Two mop plates under a floor robot are shaken against each other by one motor shaft between them. Each plate is driven by a ball bearing that must run 1 mm off the shaft's axis. Wanted is the piece between shaft and bearing, two to a robot, 400,000 a year.

- Shaft: 2 mm in diameter, with one flat 0.7 mm from its axis along the whole seat.
- The two pieces meet at a middle plane. The bearings' middles lie 4.1 mm to either side of it, and their throws must point in opposite directions.
- Bearing: 7 mm bore, 14 mm outside, 5 mm wide. Its inner ring is 9.8 mm across and must be held off the middle plane.
- Speed 2,400 rpm; up to 12 N on the bearing when the motor stalls.
- Workers should not be able to mix up a left and a right piece.

One shape can serve both sides if turning it over reverses the throw but leaves the shaft's flat where it was. So the flat in the bore lies at right angles to the throw, and there is no left or right piece to mix up.

The bearing's seat is 6.95 mm across and 5 mm long, 1 mm off the bore. A shoulder 9 mm across and 1.6 mm thick sets the bearing's middle at 4.1 mm and touches only its inner ring. The bore of 2.05 mm slips over the shaft and is fixed with adhesive, as is the ring.

On its thin side the wall is 3.475 - 1 - 1.025 = 1.45 mm. Pressed and sintered steel carries 12 N there with ease. The piece has two levels and a through bore, all in line with the press, so it comes out of the die with its flat and needs no machining.

CAD program (build123d, mm):

```python
"""Eccentric. From the crank's middle; its throw lies on +y."""

from build123d import *

BEARING_BORE = 7
BEARING_W = 5
THROW = 1
YOKE_U = 4.1
ECCENTRIC_BORE, ECCENTRIC_SEAT, SHAFT_FLAT = 2.05, BEARING_BORE - 0.05, 0.7  # the flat times the two eccentrics


def rect(x0, x1, y0, y1, radius=0, grow=0):
    with BuildSketch() as sketch:
        with Locations(((x0 + x1) / 2, (y0 + y1) / 2)):
            Rectangle(abs(x1 - x0) + 2 * grow, abs(y1 - y0) + 2 * grow)
        if radius:
            fillet(sketch.vertices(), radius + grow)
    return sketch.sketch


def disc(diameter, *centres):
    with BuildSketch() as sketch:
        with Locations(*(centres or [(0, 0)])):
            Circle(diameter / 2)
    return sketch.sketch


def prism(shapes, start, end, draft=0, plane=Plane.XY):
    """Sketches extruded from start to end along the plane's normal: true size at start, narrower toward end by the draft."""
    solids = []
    for shape in shapes if isinstance(shapes, list) else [shapes]:
        for face in shape.faces():
            solid = Solid.extrude(face.moved(Pos(0, 0, start)), (0, 0, end - start))
            if draft:
                flanks = [flank for flank in solid.faces() if abs(flank.normal_at().Z) < 0.5]
                solid = solid.draft(flanks, Plane((0, 0, start), z_dir=(0, 0, end - start)), draft)
            solids.append(solid.moved(plane.location))
    return solids


def pad(*feature, **words):
    add(prism(*feature, **words))


def pocket(*feature, **words):
    add(prism(*feature, **words), mode=Mode.SUBTRACT)


def eccentric_bore():
    return disc(ECCENTRIC_BORE) & rect(-2, SHAFT_FLAT + 0.025, -2, 2)


with BuildPart() as eccentric:
    pad(disc(BEARING_BORE + 2, (0, THROW)), 0, YOKE_U - BEARING_W / 2)
    pad(disc(ECCENTRIC_SEAT, (0, THROW)), 0, YOKE_U + BEARING_W / 2)
    pocket(eccentric_bore(), 0, YOKE_U + BEARING_W / 2)

result = eccentric.part
```
